For the driven rear wheels of an outdoor robot, 400 lower suspension arms are needed a year, left and right together. Each carries a spring and must also stop the wheel from steering itself.

The datum is the hinge line where the axle crosses it. Hinges lie 92 mm ahead and 52 mm behind, in brackets 30.2 mm wide inside, on bushes of 14 mm outside diameter with 1 mm flanges. The wheel carrier pivots 152 mm outward on an M8 bolt parallel to the hinges, with a 29.9 mm wide stack. The shock's foot has the same width of stack and an M8 bolt, 40 mm ahead and 79.5 mm outward; the shock leans inward.

At full stroke the spring gives 1.6 kN and the carrier 710 N; braking adds 215 N fore and aft. When the wheel hangs, a half shaft along the axle line sinks to 9 mm above the arm's middle plane.

A ball joint would let the wheel steer, so the arm ends in a fork that holds a long pivot pin square. It is routed from 20 mm 6061-T6 plate, which leaves 3 mm round the 14 mm bush bores.

The outer fork is 30 mm wide between prongs of 13 mm. If one prong took the whole braking load, it would bear 215 x 22/(20 x 13²/6) = 8 MPa.

The shock's slot, also 30 mm, opens toward the hinges, because the shock leans that way. Its front cheek is drilled and its rear one tapped M8, 15 mm deep, so no nut is needed beside the half shaft.

Plain plate reaches 10 mm above the middle plane and would touch the hanging half shaft. A channel 20 mm wide and 3 deep leaves 2 mm of room. It is cut in both faces, so the arm can be turned over for the other side.

CAD program (FreeCAD, mm):

```python
"""Rear lower wishbone."""

import math
import FreeCAD as App
import Part
from FreeCAD import Vector

AXLE_Z = 162
LOWER_PIVOT, SHOCK_TOP = (121, 165), (128, 276)
BRACKET_AT, SHOCK_AT = (-92, 52), -40
OUTER_Y, OUTER_DZ = {-1: 241, 1: 266}, 43  # ball joints in front, pins at the rear
FORK_W = 30
ARM_T, ARM_END_R, ARM_CORNER_R, EYE_W, PRONG_W = 20, 8, 5.5, 27.7, 13
SHAFT_CHANNEL = (20, 3)  # across both faces of a rear lower wishbone: 2 mm of room for the half shaft when the wheel hangs
BUSH_D = 14
FRONT_SHOCK_S = 75  # from the pivot along the lower wishbone
SHOCK_ROOM = 16
X = Vector(1, 0, 0)


def outline(points):
    """A flat face through points; a point's third number rounds its corner."""
    corners = [Vector(x, y, 0) for x, y, r in points]
    starts, ends, edges = [], [], []
    for i, (x, y, r) in enumerate(points):
        corner = corners[i]
        if not r:
            starts.append(corner)
            ends.append(corner)
            continue
        before = (corners[i - 1] - corner).normalize()
        after = (corners[(i + 1) % len(corners)] - corner).normalize()
        half = before.getAngle(after) / 2
        starts.append(corner + before * (r / math.tan(half)))
        ends.append(corner + after * (r / math.tan(half)))
    for i, (x, y, r) in enumerate(points):
        edges.append(Part.LineSegment(ends[i - 1], starts[i]).toShape())
        if r:
            corner = corners[i]
            inward = (starts[i] + ends[i]) * 0.5 - corner
            reach = math.hypot(r, (starts[i] - corner).Length) - r
            middle = corner + inward.normalize() * reach
            edges.append(Part.Arc(starts[i], middle, ends[i]).toShape())
    return Part.Face(Part.Wire(edges))


def bore(point, way, diameter, depth):
    """A hole from point along way."""
    return Part.makeCylinder(diameter / 2, depth, Vector(*point), way)


def tapped(point, way, size, depth):
    """A blind tapped hole: the thread at its major diameter, then the tap drill's run-out and cone."""
    r, core, end = size / 2, (size - PITCH[size]) / 2, depth + 2 * PITCH[size]
    point = Vector(*point)
    thread = Part.makeCylinder(r, depth, point, way)
    run_out = Part.makeCylinder(core, end - depth, point + way * depth, way)
    tip = Part.makeCone(core, 0, 0.6 * core, point + way * end, way)
    return thread.multiFuse([run_out, tip]).removeSplitter()


PITCH = {3: 0.5, 4: 0.7, 5: 0.8, 6: 1, 8: 1.25, 10: 1.5}


def arm_ends(end):
    """(y, z) of a wishbone's inner pivot and outer joint."""
    return LOWER_PIVOT, (OUTER_Y[end], AXLE_Z - OUTER_DZ)


def arm_length(end):
    return math.dist(*arm_ends(end))


def along_arm(end, s):
    a, b = (Vector(*p, 0) for p in arm_ends(end))
    return a + (b - a).normalize() * s


SHOCK_L = (along_arm(-1, FRONT_SHOCK_S) - Vector(*SHOCK_TOP, 0)).Length


def shock_station(end):
    """Where on the lower wishbone a shock of the common length ends."""
    to_top = Vector(*SHOCK_TOP, 0) - Vector(*LOWER_PIVOT, 0)
    foot = to_top.dot(along_arm(end, 1) - Vector(*LOWER_PIVOT, 0))
    return foot + math.sqrt(SHOCK_L**2 - to_top.Length**2 + foot**2)


def arm_outline(length, s):
    """A wishbone from above: x along the pivots, y out toward the wheel."""
    r, e, back = ARM_CORNER_R, EYE_W / 2, -ARM_T / 2
    (u0, u1), u, slot = BRACKET_AT, SHOCK_AT, FORK_W / 2
    prong, tip = slot + PRONG_W, length + ARM_T / 2
    fork = [(prong, tip, 0), (slot, tip, 0), (slot, length - 22, r), (-slot, length - 22, r), (-slot, tip, 0), (-prong, tip, 0), (-prong, length - 36, 12)]
    side = [(u - slot - 17, s + 20, r), (u - slot - 17, s - 10, r)]
    inner = [(u - 23, s - 19, r), (u - slot, s - 10, 0), (u - slot, s + SHOCK_ROOM, r), (u + slot, s + SHOCK_ROOM, r), (u + slot, s - 9, 3), (14, s - 9, 12)]
    return [(u1 + e, back, 0), (u1 + e, 22, 12), (prong, length - 44, 20), *fork, *side, (u0 - e, 22, 12), (u0 - e, back, 0), (u0 + e, back, 0), (u0 + e, 18, 12), *inner, (u1 - e, 20, 12), (u1 - e, back, 0)]


end = 1

length, e, slot = arm_length(end), EYE_W / 2, FORK_W / 2
u, s = SHOCK_AT, shock_station(end)

arm = outline(arm_outline(length, s)).extrude(Vector(0, 0, ARM_T))
arm.translate(Vector(0, 0, -ARM_T / 2))

# the upper and lower edges across the eyes and the prong tips
ends = [
    edge for edge in arm.Edges
    if abs(edge.CenterOfMass.z) > ARM_T / 2 - 0.01
    and (edge.CenterOfMass.y < -ARM_T / 2 + 0.01 or edge.CenterOfMass.y > length + ARM_T / 2 - 0.01)
]
arm = arm.makeFillet(ARM_END_R, ends)

for at in BRACKET_AT:
    arm = arm.cut(bore((at - e, 0, 0), X, BUSH_D, EYE_W))
arm = arm.cut(bore((-slot - PRONG_W, length, 0), X, 8.1, FORK_W + 2 * PRONG_W))
arm = arm.cut(bore((u - slot - 17, s, 0), X, 8.1, 17))
arm = arm.cut(tapped((u + slot, s, 0), X, 8, 15))

width, depth = SHAFT_CHANNEL
for z in (-ARM_T / 2, ARM_T / 2):
    arm = arm.cut(Part.makeBox(width, length, 2 * depth, Vector(-width / 2, 0, z - depth)))

result = arm
Part.show(result)
```
